A lashing ring is welded to the front of a 2 mm steel sheet by a foot only 12 mm wide and 36 mm high, and a strap pulls on it with 1 kN. Behind the sheet, something must spread that pull so that the foot doesn't tear or dimple it; measured from the foot's centre, the space is free for 35 mm upward and 42 mm sideways. Some places are exposed to mud and rain, and 120 pieces a year are required.

The foot covers only 430 mm² of thin sheet. A plate behind it, 60 × 60 mm, brings about 3,550 mm² into play, about eight times as much. It reaches well past the foot on every side. But a weld round its edge alone isn't enough: a strap that pulls the ring outward then lifts the sheet off the plate, and the 2 mm sheet alone carries the whole 1 kN along the foot's weld. So the plate has a 12 mm hole in its middle, filled with a plug weld that ties it to the sheet right behind the foot. The plate takes the pull there and spreads it over the wide square.

I make it 4 mm thick, twice the sheet, so that it stays flat while the sheet gives. It is S235, like the sheet, and is welded on round its edge and through the hole. The corners have an 8 mm radius, which avoids a sharp corner where the weld turns.

The shape is a plain laser-cut square with one hole. The hole lies in the middle, so the plate can't be fitted the wrong way round. At 60 mm it is small enough for the deburring barrel.

The part in build123d (millimetres):

```python
"""Ring backing."""

from build123d import *

BACKING = 60
BACKING_T = 4
BACKING_HOLE = 12  # filled with a plug weld, which ties the plate to the sheet behind the ring's foot


def rounded(points, radii):
    """A face through the points, each corner rounded by its radius."""
    with BuildSketch(mode=Mode.PRIVATE) as shape:
        with BuildLine():
            Polyline(*points, close=True)
        make_face()
        for point, r in zip(points, radii):
            if r:
                fillet(shape.vertices().sort_by_distance((*point, 0))[0], r)
    face = shape.sketch.face()
    return face if face.normal_at().Z > 0 else -face


def oblong(w, h, r):
    return rounded([(-w / 2, -h / 2), (w / 2, -h / 2), (w / 2, h / 2), (-w / 2, h / 2)], [r] * 4)


outline = oblong(BACKING, BACKING, 8)
t = BACKING_T
holes = [(BACKING_HOLE, [(0, 0)])]

with BuildPart() as plate:
    with BuildSketch():
        add(outline)
        for d, places in holes:
            with Locations(*places):
                Circle(d / 2, mode=Mode.SUBTRACT)
    extrude(amount=t)

result = plate.part
```
